Children look into a cotton candy machine through a bow-shaped opening in its steel side, about 322 mm wide and 315 mm high. It needs a clear pane, fitted from inside. Ten M4 studs stand round the opening. From its centre, eight are at 173 mm left and right, at heights of ±65 and ±193 mm; two are on the centre line at ±125 mm. A steel frame, 370 × 410 mm outside, goes over the same studs and clamps the pane against the wall. Expect kicks and elbows from outside, damp sugary air inside, and temperature swings of 30 K. One per machine, 300 a year.

Kicks at child height rule out plain glass, so the pane is polycarbonate, 4 mm thick, routed from sheet.

I don't follow the bow. The wall already gives the window its shape, so a plain 370 × 410 mm rectangle with 8 mm corners does the job. It matches the clamping frame and overlaps the opening by 24 mm at each side.

Polycarbonate grows more than steel, by about 0.05 mm per metre and kelvin. Over the 259 mm from the centre to the corner studs, 30 K makes 0.4 mm. The ten holes are therefore 5.5 mm on 4 mm studs, which leaves 0.75 mm all round, and the pane can move under its clamp without loading a hole's edge. The outer holes lie 12 mm from the edges.

The model, in FreeCAD:

```python
"""Side pane."""

import FreeCAD as App
import Part
from FreeCAD import Vector


def grid(us, vs):
    return [(u, v) for u in us for v in vs]


TRIM_CLEAR = 6  # wide hole for M4 in plastic, which grows more than steel; the pane's holes are 0.5 smaller
BOW_PANE = (370, 410)
BOW_PANE_T = 4
BOW_STUDS = grid((-173, 173), (-193, -65, 65, 193)) + grid((0,), (-125, 125))


w, h = BOW_PANE
pane = Part.makeBox(w, h, BOW_PANE_T, Vector(-w / 2, -h / 2, 0))
corners = [e for e in pane.Edges if e.BoundBox.ZLength > BOW_PANE_T / 2]
pane = pane.makeFillet(8, corners)

holes = [Part.makeCylinder((TRIM_CLEAR - 0.5) / 2, BOW_PANE_T + 2, Vector(x, y, -1)) for x, y in BOW_STUDS]

result = pane.cut(Part.makeCompound(holes))
Part.show(result)
```
